- Job: squeeze a carrier's slit collar onto the barrel of a spindle motor, so that the motor stays put in use and comes out for service.
- Collar: 42.98 mm outside, 8 mm long, with four slits that leave four fingers. The barrel inside it is 40 mm in diameter, with 0.02 mm of play. A 3 mm key in the barrel stands in one slit, up to 21.2 mm from the axis, and reaches 2.2 mm ahead of the collar. It stops the barrel from turning, and at the slit's end from slipping rearward.
- Load: the work pushes the barrel rearward through the collar with 110 N. Peak motor torque is 0.32 N m. A shoulder elsewhere takes the forward shocks.
- Room: the collar's front end lies 15 mm ahead of a pivot about which everything tilts by 5°. A fixed bore of 65 mm surrounds it and must never be touched.
- Access: from the front and side with a hex key, once the housing is open. The part slides on and off forward, over the 40 mm barrel.
- It sits behind a dust boot, lightly greased.
- Quantity: 600 a year.

A ring with one slit and one cross screw closes the fingers evenly, and its only loose piece is the screw. A preload of 2 kN, about 1.2 N m on the screw, squeezes with 2π × 2 kN = 12.6 kN all round. Bending the fingers 0.01 mm inward, onto the barrel, takes a good part of that. A whole steel tube of their 1.49 mm wall and 20.75 mm mean radius would take about 2π × 206,000 × 1.49 × 8 × 0.01 / 20.75 = 7.4 kN, and the slits spare only some of it. At a friction of 0.1 the other 5.2 kN grips with about 0.5 kN, against 110 N from the work. A preload of 1 kN, with its 6.3 kN, can't be trusted to close the fingers.

The bore is 43 mm, an easy slide on the collar, and the length matches its 8 mm. The outside is 58 mm. At full tilt its front edge reaches a radius of 30.2 mm, which leaves 2.3 mm to the fixed bore.

That gives a 7.5 mm wall, enough for an M3 screw at 25 mm radius. Its head sinks into a milled pocket, and an M3 × 12 has about 6 mm of thread beyond the 1.6 mm slit.

The ring is C45, turned, milled and tapped while whole, so that the hole lines up across the gap. It is slit last and blackened.

CAD program (CadQuery, mm):

```python
"""Clamping ring. It draws the carrier's slit collar onto the barrel.

z = 0 is its front end, 15 mm ahead of the pivot, and z points rearward.
"""

import cadquery as cq

EDGE = 0.3
PITCH = {3: 0.5, 4: 0.7, 5: 0.8, 6: 1, 10: 1}
CLEAR = {3: 3.4, 4: 4.5, 5: 5.5, 6: 6.6}
COUNTERBORE = {3: 6, 4: 7.5, 5: 9.5}
CLAMP_D, CLAMP_BORE, CLAMP_L, CLAMP_SLIT = 58, 43, 8, 1.6
PINCH_R, PINCH_SEAT, PINCH_TAP = 25, 5, 8


def drill_depth(m, tap_depth):
    """Depth of the core hole under a blind thread."""
    return tap_depth + 1.5 * PITCH[m]


PINCH = cq.Plane(origin=(-PINCH_R, PINCH_SEAT, CLAMP_L / 2), xDir=(1, 0, 0), normal=(0, 1, 0))  # seat of the screw across the slit


def blind(d, depth):
    """A hole downward from the seat of the screw."""
    return cq.Workplane(PINCH).circle(d / 2).extrude(-depth)


def tapped(m, depth):
    """A blind thread with its core hole."""
    return blind(m, depth).union(blind(m - PITCH[m], drill_depth(m, depth)))


ring = (
    cq.Workplane("XY")
    .circle(CLAMP_D / 2)
    .circle(CLAMP_BORE / 2)
    .extrude(CLAMP_L)
    .edges("%CIRCLE")
    .chamfer(EDGE)
)

# pocket that sinks the head
pocket = (
    cq.Workplane(PINCH)
    .center(-COUNTERBORE[3], 0)
    .slot2D(3 * COUNTERBORE[3], COUNTERBORE[3])
    .extrude(CLAMP_D)
)

slit = cq.Workplane("XY", origin=(-PINCH_R, 0, 0)).box(
    CLAMP_D / 2, CLAMP_SLIT, CLAMP_L, centered=(True, True, False)
)

result = (
    ring.cut(pocket)
    .cut(blind(CLEAR[3], PINCH_SEAT))
    .cut(tapped(3, PINCH_SEAT + PINCH_TAP))
    .cut(slit)
)
```
